This ring joins a robot's last joint to its tool flange, and carries the operator's buttons and a socket. Datum: the plane where the joint's spigot stops; z points to the tool, and the torch lies at 90°.
- Joint: spigot 73.95 mm across, reaching from z = 0 to −9.5, held by twelve M3 × 10 countersunk screws at z = −4.5, from 15°. Its 3 mm key lies at 270°. An 84 mm rubber band covers them.
- Tool flange: seats at z = 24.5 with a 67.96 mm pilot 1.5 mm long, and six M3 screws on a 75 mm circle from 0°.
- Buttons with M8 × 0.75 barrels at 150° and 270°, and an M12 × 1 socket with a hexagon 15 mm across flats at 222°, each on a flat sealing ring 1 mm thick.
- A 57 mm circuit board and its wiring sit inside.
- The joint's zero must be visible from outside. With the joint at zero, the two marks on its housing stand at 0° and 180°, at z = −13.
- Load: 70 N m. IP54. 500 a year.

The panel parts want a thick wall for their threads and the board wants room. With 84 mm outside, to match the band, and a 65 mm bore, the wall is 9.5 mm. That clears the board and gives the fine threads about 8.5 mm below their sealing faces.

The part is round apart from its holes, so I turn it from thick 6061 tube. At the joint end a neck of 81.5 mm is bored to 74 mm. The step down to 65 mm is the ledge on which the spigot stops, and a slot takes the key. At the other end a 68 mm recess, 2 mm deep, centres the flange, with the six M3 threads in the wall outside it.

Sealing rings can't close on a curved surface, so each panel hole gets a flat spot face 1 mm deep: 11 mm across for the buttons, 18 for the socket. The socket's hexagon is 17.3 mm over the corners, and on a 16 mm face they would land on the wall before the ring is squeezed. At 18 mm across and 1 mm deep, the face is still flat all round. All three stand at z = 12.5. A milled line, 1.5 mm wide, at 0° shows the zero: there it lines up with a mark on the joint's housing. At 90°, on the torch's side, it would stand a quarter turn from both marks.

The model, in build123d:

```python
"""Tool housing. The plane where the spigot stops, the brief's z = 0, lies at z = 65 here."""

import math
from dataclasses import dataclass
from functools import cache
from build123d import *

PITCH = {3: 0.5, 4: 0.7, 5: 0.8, 6: 1, 8: 1.25, 10: 1.5}
TAP_DRILL = {3: 2.5, 4: 3.3, 5: 4.2, 6: 5, 8: 6.8}
CLEARANCE = {3: 3.4, 4: 4.5, 5: 5.5, 6: 6.6, 8: 9, 10: 11}
SUNK_HEAD = 2.24  # ISO 10642: head across, in thread diameters
LEAD_IN = 0.5
SEAM_GAP = 0.5
KEY = 3
KEY_PLAY = 0.06


@dataclass(frozen=True)
class Seam:
    """Where two links meet: a neck over a spigot, a key in a slot, radial screws through both, a rubber band over their heads."""
    name: str
    d: float
    width: float
    neck: float
    bore: float
    play: float  # so little that the screws clamp the stiff neck on the spigot
    screw: int
    screw_length: int
    count: int  # enough to carry the joint's peak moment by friction
    row: float  # from the neck's root to the screws

    spigot_r = property(lambda seam: (seam.bore - seam.play) / 2)


SMALL = Seam("Wrist", d=84, width=10, neck=81.5, bore=74, play=0.05, screw=3, screw_length=10, count=12, row=4.5)
KEY_SLOT = 5
BEARING_WIDTH = 7
PILOT_DEPTH = 1.5
BACK_WALL = 9
STAR_LIFT = 3.5
STAR_THICK = 2
DISC_THICK = 1
LINING = 0.5
COIL_LENGTH = 14
PIN_GAP = 0.5
BOARD = 1.6
LOW_STANDOFF = 13
HIGH_STANDOFF = 20
POST_ROOM = 4.5
SENSOR_HEIGHT = 0.9
READ_GAP = 0.4
TRACK_PITCH = 3.6
FOREARM_BUS, WRIST_BUS = (contacts * ("+48V_WRIST",) + contacts * ("GND",) for contacts in (4, 3))


@dataclass(frozen=True)
class Module:
    """A joint size. Its z runs from the output to the cap, its x through the side port; they meet at the origin."""
    name: str
    seam: Seam
    front: float
    port: float
    top: float
    rim: float
    slant: float
    cap_wall: float
    post_circle: float
    post_angle: float
    wall: float
    post: int
    reader_circle: float
    gear_size: int
    ratio: int
    gear_d: float
    gear_length: float
    gear_flange: float
    spline_width: float
    gear_circle: float
    gear_screw: int
    gear_screw_length: int
    gear_count: int
    gear_grams: int
    ring_d: float
    race_d: float
    race_width: float
    tilt: int
    pilot_d: float
    out_circle: float
    out_screw: int
    out_screw_length: int
    web: float
    plate: float
    shaft: int
    shaft_bore: int
    tube: int
    bearing: int
    seal_d: int
    nose_seal_d: int
    clip_thick: float
    clip_groove: float
    clutch_d: int
    spring_thick: float
    spring_newtons: int
    star_r: float
    tooth: float
    guide: float
    pole_pairs: int
    pole_width: float
    stator_d: int
    stator_bore: int
    stack: float
    end_turn: float
    stator_grams: int
    rotor_grams: int
    motor_torque: float
    amps: float
    ohms: float
    lead_angle: float
    bus: tuple
    rated: int
    peak: int

    r = property(lambda j: j.seam.d / 2)
    nose = property(lambda j: -j.front - j.seam.width)
    gear_front = property(lambda j: -j.front - SEAM_GAP - PILOT_DEPTH)
    gear_back = property(lambda j: j.gear_front + j.gear_length)
    gear_seat = property(lambda j: j.gear_back + j.plate)
    pitch_d = property(lambda j: round(j.gear_size * 2.54))
    bearing_back = property(lambda j: j.gear_back + 1 + BEARING_WIDTH)
    core_front = property(lambda j: j.gear_seat + j.end_turn + 2)
    core_back = property(lambda j: j.core_front + j.stack)
    wall_front = property(lambda j: j.core_back + j.end_turn + 1.5)
    deck = property(lambda j: j.wall_front + BACK_WALL)
    encoder_level = property(lambda j: j.deck + LOW_STANDOFF)
    ring_level = property(lambda j: j.encoder_level + BOARD + SENSOR_HEIGHT + READ_GAP)
    drive_level = property(lambda j: j.deck + HIGH_STANDOFF)
    post_top = property(lambda j: j.drive_level + BOARD + j.post)
    board_r = property(lambda j: j.r - j.wall - 1)
    reader_r = property(lambda j: j.post_circle / 2 - POST_ROOM)
    guide_start = property(lambda j: j.star_r + PIN_GAP)
    coil_start = property(lambda j: j.guide_start + j.guide)
    coil_end = property(lambda j: j.coil_start + COIL_LENGTH)
    clutch_floor = property(lambda j: j.deck + STAR_LIFT - LINING - DISC_THICK)
    clip_level = property(lambda j: j.deck + STAR_LIFT + STAR_THICK + LINING + DISC_THICK)
    cup_floor = property(lambda j: j.gear_front + j.race_width)
    register_d = property(lambda j: j.pitch_d + 7)
    land_d = property(lambda j: j.shaft_bore + 3)
    tip_d = property(lambda j: j.land_d - (2.5 if j.land_d > 20 else 2))  # DIN 3760
    track_d = property(lambda j: 2 * j.pole_pairs * j.pole_width / math.pi)
    code_d = property(lambda j: round(j.track_d + TRACK_PITCH))
    spring_height = property(lambda j: round(1.85 * j.spring_thick, 1))
    relief = property(lambda j: round(0.4 * j.wall, 1))
    channel_floor = property(lambda j: j.r - j.wall - 5.5)


WRIST = Module("Wrist", SMALL, front=55, port=49, top=57, rim=40, slant=12, cap_wall=2, post_circle=66, post_angle=36,
               wall=3.5, post=20, reader_circle=47,
               gear_size=17, ratio=100, gear_d=77, gear_length=31, gear_flange=11, spline_width=7, gear_circle=70, gear_screw=3, gear_screw_length=20,
               gear_count=8, gear_grams=680, ring_d=63, race_d=53, race_width=11, tilt=95, pilot_d=40, out_circle=30, out_screw=5, out_screw_length=12,
               web=4.5, plate=3, shaft=20, shaft_bore=13, tube=12, bearing=6804, seal_d=28, nose_seal_d=22, clip_thick=1.2, clip_groove=18,
               clutch_d=27, spring_thick=0.3, spring_newtons=60, star_r=17, tooth=4, guide=2, pole_pairs=32, pole_width=1.5,
               stator_d=58, stator_bore=36, stack=14, end_turn=4, stator_grams=210, rotor_grams=55, motor_torque=0.45, amps=3.6, ohms=1,
               lead_angle=-62, bus=(FOREARM_BUS, WRIST_BUS), rated=34, peak=70)
TOOL_SPLIT = 89.5
TOOL_BORE = 65
TOOL_PILOT = 68
TOOL_CIRCLE = 75
WINDOWS = 6
BUTTON_LEVEL = 77.5
BUTTON_ANGLES = (150, 270)
OUTLET_ANGLE = 222
SPOT_FACES, PANEL_SEAL = {8: 11, 12: 18}, 1  # under the buttons and the socket, whose hexagon is 17.3 over its corners
ZERO_LINE, ZERO_LINE_DEPTH = 1.5, 0.5
UP, DOWN = (0, 0, 1), (0, 0, -1)


def polar(r, angle, z=0):
    return (r * math.cos(math.radians(angle)), r * math.sin(math.radians(angle)), z)


def circle_of(d, count, z=0, start=None):
    """Evenly spaced places on a circle; without a start they straddle the x axis."""
    start = 180 / count if start is None else start
    return [polar(d / 2, start + 360 * k / count, z) for k in range(count)]


def frame(origin=(0, 0, 0), x=None, z=UP):
    return Location(Plane(origin, x_dir=x, z_dir=z))


def half_section(points):
    with BuildSketch(Plane.XZ) as sketch:
        Polygon(*points, align=None)
    return sketch.sketch


def turn(*points, mode=Mode.ADD):
    """Revolves an outline of (radius, z) about z."""
    revolve(half_section(points), Axis.Z, mode=mode)


def block(x0, x1, y0, y1, z0, z1, mode=Mode.ADD):
    with Locations((x0, y0, z0)):
        Box(x1 - x0, y1 - y0, z1 - z0, align=Align.MIN, mode=mode)


def hole(at, along, d, depth, **more):
    return dict(at=tuple(at), along=tuple(along), d=d, depth=depth, **more)


def tapped(at, along, size, depth):
    return hole(at, along, TAP_DRILL[size], depth + 2 * PITCH[size], tap=size, tap_depth=depth)


def drill(holes):
    """Cuts a list of holes: plain, reamed, tapped, countersunk or counterbored."""
    tools = []
    for h in holes:
        r = h.get("ream", h["d"]) / 2
        mouth = [(r, 0)]
        if "tap" in h:
            mouth = [(h["tap"] / 2, 0), (h["tap"] / 2, h["tap_depth"]), (r, h["tap_depth"])]
        if "countersink" in h:
            mouth = [(h["countersink"] / 2 + 0.5, -0.5), (r, h["countersink"] / 2 - r)]
        if "counterbore" in h:
            mouth = [(h["counterbore"] / 2, 0), (h["counterbore"] / 2, h["sunk"]), (r, h["sunk"])]
        outline = Wire.make_polygon([(x, 0, z) for x, z in [(0, mouth[0][1]), *mouth, (r, h["depth"]), (0, h["depth"])]])
        tools.append(frame(h["at"], z=h["along"]) * Solid.revolve(Face(outline), 360, Axis.Z))
    add(tools, mode=Mode.SUBTRACT)


def spot(place, *at):
    return [round(v, 3) for v in (place * Pos(*at)).position]


def way(place, *along):
    return [round(v, 6) for v in (place * Pos(*along)).position - place.position]


def moved(place, holes):
    return [{**h, "at": spot(place, *h["at"]), "along": way(place, *h["along"])} for h in holes]


def seam_angles(seam):
    return [(k + 0.5) * 360 / seam.count for k in range(seam.count)]


def head_sink(seam):
    """How far a radial screw's head lies under the neck, so that the band lies flat."""
    return seam.screw / 20


def neck_holes(seam, place):
    mouth = round(SUNK_HEAD * seam.screw + 2 * head_sink(seam), 2)
    return moved(place, [hole(polar(seam.neck / 2, a, seam.row), polar(-1, a), CLEARANCE[seam.screw], (seam.neck - seam.bore) / 2 + 1, countersink=mouth)
                         for a in seam_angles(seam)])


@cache
def neck(seam):
    end = seam.width - SEAM_GAP
    with BuildPart() as part:
        turn((seam.bore / 2, 0), (seam.neck / 2, 0), (seam.neck / 2, end), (seam.bore / 2 + LEAD_IN, end), (seam.bore / 2, end - LEAD_IN))
        block(-(KEY + KEY_PLAY) / 2, (KEY + KEY_PLAY) / 2, 0, seam.d, end - KEY_SLOT, end, mode=Mode.SUBTRACT)
    return part.part


TOOL_SEAM = Pos(0, 0, -WRIST.nose) * Rot(180, 0, 0)


def tool_wall(angle):
    return frame(polar(WRIST.r, angle, BUTTON_LEVEL), UP, polar(1, angle))


def tool_screws(z):
    return circle_of(TOOL_CIRCLE, WINDOWS, z, start=0)


def panel_holes():
    """Spot-faced fine threads for the socket and the buttons, by their angle."""
    threads = {OUTLET_ANGLE: (12, 1), **{angle: (8, 0.75) for angle in BUTTON_ANGLES}}
    return {angle: moved(tool_wall(angle), [hole((0, 0, 0), DOWN, size - pitch, 15, tap=size, pitch=pitch, tap_depth=13)])[0] for angle, (size, pitch) in threads.items()}


def spot_face(h):
    return hole(h["at"], h["along"], SPOT_FACES[h["tap"]], PANEL_SEAL, flat=True)


def tool_housing_holes():
    return [tapped(at, DOWN, 3, 7) for at in tool_screws(TOOL_SPLIT)] + neck_holes(SMALL, TOOL_SEAM)


with BuildPart() as part:
    turn((TOOL_BORE / 2, -WRIST.nose), (WRIST.r, -WRIST.nose), (WRIST.r, TOOL_SPLIT), (TOOL_PILOT / 2 + 0.3, TOOL_SPLIT),
         (TOOL_PILOT / 2, TOOL_SPLIT - 0.3), (TOOL_PILOT / 2, TOOL_SPLIT - 2), (TOOL_BORE / 2, TOOL_SPLIT - 2))
    add(TOOL_SEAM * neck(SMALL))
    block(WRIST.r - ZERO_LINE_DEPTH, SMALL.d, -ZERO_LINE / 2, ZERO_LINE / 2, -WRIST.nose, TOOL_SPLIT, mode=Mode.SUBTRACT)  # in line with the joint's mark at 0 degrees
    drill([spot_face(h) for h in panel_holes().values()])
    drill(tool_housing_holes() + list(panel_holes().values()))

result = part.part
```
